Under a robot arm's floor plinth cover, one piece must take the arm's base and pass its loads into a welded frame. Measured from the vertical centre line, the base has eight 9 mm holes on a 184 mm circle, the first at 22.5°. It also needs two 6 mm locating pins on the same circle at 0° and 180°. M8 screws come down through the base and a 6 mm deck, and reach 11 mm below the deck. Underneath stands a tube of 220 mm outside and 210 mm inside diameter, with six 5 mm ribs round it. An emergency stop puts 650 Nm on the joint, tilting or twisting. The plinth stands indoors in coolant mist; 500 are needed a year.

The piece is a flat ring that must hold threads and be welded, so it is cut by laser from 15 mm mild steel S235. Tilting at 650 Nm pulls the worst screw with 650 / (8 × 0.092 / 2) ≈ 1.8 kN. The 11 mm of M8 thread in steel carries that easily, and 15 mm of plate keeps the screw ends inside.

The outside is 230 mm, which leaves a 5 mm ledge round the tube for a fillet weld. The screw circle lies inside the tube's wall, so the load has only a short way to go. The 120 mm bore saves weight where nothing bears.

Welding pulls the plate, so the eight threads and the two pin holes are cut afterwards. The pin holes are reamed to 5.97 mm for a press fit. Paint follows.

The model, in build123d:

```python
"""Plinth pad. Takes the foot's screws and dowels under the deck"""

import math
from dataclasses import dataclass
from build123d import *

PITCH = {2: 0.4, 2.5: 0.45, 3: 0.5, 4: 0.7, 5: 0.8, 6: 1, 8: 1.25}
TIGHT = 0.03
FOOT_PCD = 184
FOOT_SCREWS = 8
FOOT_SCREW = 8
FOOT_DOWEL = (6, 20)
PAD_D = 230
PAD_BORE = 120
PAD_T = 15


def polar(r, angle):
    return r * math.cos(math.radians(angle)), r * math.sin(math.radians(angle))


def circle_of(r, z, angles, down=False):
    """Places on a bolt circle; their z points out of the face that they lie on."""
    return [Pos(*polar(r, a), z) * Rot(180 * down, 0, 0) for a in angles]


def spaced(count, start=0.0):
    return [start + 360 * k / count for k in range(count)]


def hoop(bore, outside, z0, z1):
    return [(bore / 2, z0), (outside / 2, z0), (outside / 2, z1), (bore / 2, z1)]


def half_section(points):
    with BuildSketch(Plane.XZ) as sketch:
        with BuildLine():
            Polyline(points, close=True)
        make_face()
    return sketch.sketch


def turned(points):
    with BuildPart() as part:
        revolve(half_section(points), Axis.Z)
    return part.part


@dataclass
class Holes:
    """Like holes. kind: "drill", "ream", "tap" (d is the thread) or "flat" (a counterbore or spot face, cut from `above` over its place)."""
    places: list
    kind: str
    d: float
    depth: float
    blind: bool = False
    above: float = 0.0

    core_d = property(lambda h: round(h.d - PITCH[h.d], 2) if h.kind == "tap" else round(h.d - 0.2, 1) if h.kind == "ream" else h.d)
    core_depth = property(lambda h: h.depth + (2 * PITCH[h.d] if h.kind == "tap" else 0.8 if h.kind == "ream" else 0))


def drill(*patterns):
    """Takes the holes out of the piece that is being built."""
    for h in patterns:
        outline = [(0, h.above), (0, -h.depth), (h.d / 2, -h.depth), (h.d / 2, h.above)]
        if h.blind and h.kind != "flat":
            outline[1:2] = [(0, -h.core_depth - 0.18 * h.core_d), (h.core_d / 2, -h.core_depth), (h.core_d / 2, -h.depth)]
        tool = turned(outline)
        add([place * tool for place in h.places], mode=Mode.SUBTRACT)


FOOT_ANGLES, FOOT_DOWEL_ANGLES = spaced(FOOT_SCREWS, 180 / FOOT_SCREWS), (0, 180)


def pad_holes():
    return [Holes(circle_of(FOOT_PCD / 2, PAD_T, FOOT_ANGLES), "tap", FOOT_SCREW, PAD_T),
            Holes(circle_of(FOOT_PCD / 2, PAD_T, FOOT_DOWEL_ANGLES), "ream", FOOT_DOWEL[0] - TIGHT, PAD_T)]


with BuildPart() as pad:
    revolve(half_section(hoop(PAD_BORE, PAD_D, 0, PAD_T)), Axis.Z)
    drill(*pad_holes())

result = pad.part
```
